Rain must stay out of the battery bay at the back of a patrol robot. Your part seals its hatch, which is opened for every battery change.

The hatch is a flat 3 mm aluminium plate, 170 wide, from z = 74 to 196 above the ground, with corners of radius 8. The opening behind it is 136 wide, from z = 85 to 186, with upper corners of radius 4 and square ones at the floor. Around it lies a flat plate; along the bottom edge there is only the end of the floor sheet, from z = 82 to 85. Four round posts of 7.1 diameter, at x = ±76 and z = 98 and 178, hold the hatch exactly 4 off these faces. Its M4 screws go into them through holes of 5, so the hatch can sit up to 0.5 off centre. The seal should stay on the hatch when it comes off, and must not bow it between the screws. We need 300 a year.

The posts fix the gap at 4 mm, so the seal only has to fill it softly and recover each time. I use soft closed-cell EPDM foam, 6 mm thick, squeezed by a third. Closed cells keep water out at that squeeze. A grade that gives 14 kPa at most at a quarter's squeeze presses with about 5,350 mm² x 0.014 = 75 N there. At our third, the air in the cells pushes up to half as hard again, so I count on 112 N. The longest run, 10 wide along the top, then puts 0.21 N/mm on the 152 between screws. The upper half of the hatch, 61 x 3, gives by about 5 x 0.21 x 152⁴ / (384 x 70,000 x 137) = 0.15 mm, which is little against 2 mm of squeeze.

It is one closed ring, die-cut from self-adhesive roll. Strips would leave four joints to leak. The outline follows the hatch and the inside follows the opening, with its lower corners rounded as well, so the rim is 17 wide at the sides, 10 at the top and 11 at the bottom. At the bottom only 3 mm of it meet the floor's end, and only 2.5 when the hatch sits 0.5 low. This is the narrowest part of the seal.

Holes of 9.5 clear the posts by 1.2 all round. The hatch can sit 0.5 off centre, which leaves 0.7 for cutting and sticking. Holes of 7.5 would clear the posts by only 0.2, and up to 0.3 of foam would then get caught on top of a post. At 9.5, 3.25 of foam stays between hole and opening. With the hatch 0.5 to one side, 2.75 of that still bears on the plate, more than the 2.5 at the floor.

The part in CadQuery (millimetres):

```python
"""Hatch gasket. Self-adhesive foam on the hatch, drawn before it is squeezed against the rear plate and the end of the floor."""

import cadquery as cq

SIDES = (1, -1)
THIN = 2
THICK = 3
STANDOFF = {3: (4.2, 8), 4: (7.1, 6), 6: (8.7, 6)}  # hole, and length from the sheet's far face
HULL_Y = 212
FLOOR_Z = 82
FOAM_T = 6
FOAM_GAP = STANDOFF[6][1] - THIN
HATCH_W, HATCH_Z, HATCH_WAY = 170, (74, 196), (136, 186)  # the way: width and top
HATCH_Y = HULL_Y + FOAM_GAP
HATCH_R, WAY_R, GASKET_HOLE = 8, 4, STANDOFF[4][0] + 2.4  # corners of the hatch and its way; the gasket's holes clear the standoffs even with the hatch 0.5 off centre

HATCH_POSTS = [(s * 76, z) for s in SIDES for z in (98, 178)]


def panel(width, z, radius):
    return (
        cq.Workplane("XZ", origin=(0, HATCH_Y, (z[0] + z[1]) / 2))
        .rect(width, z[1] - z[0])
        .extrude(FOAM_T)
        .edges("|Y")
        .fillet(radius)
    )


gasket = (
    panel(HATCH_W, HATCH_Z, HATCH_R)
    .cut(panel(HATCH_WAY[0], (FLOOR_Z + THICK, HATCH_WAY[1]), WAY_R))
    .copyWorkplane(cq.Workplane("XZ", origin=(0, HATCH_Y, 0)))
    .pushPoints(HATCH_POSTS)
    .circle(GASKET_HOLE / 2)
    .cutBlind(FOAM_T)
)

result = gasket
```
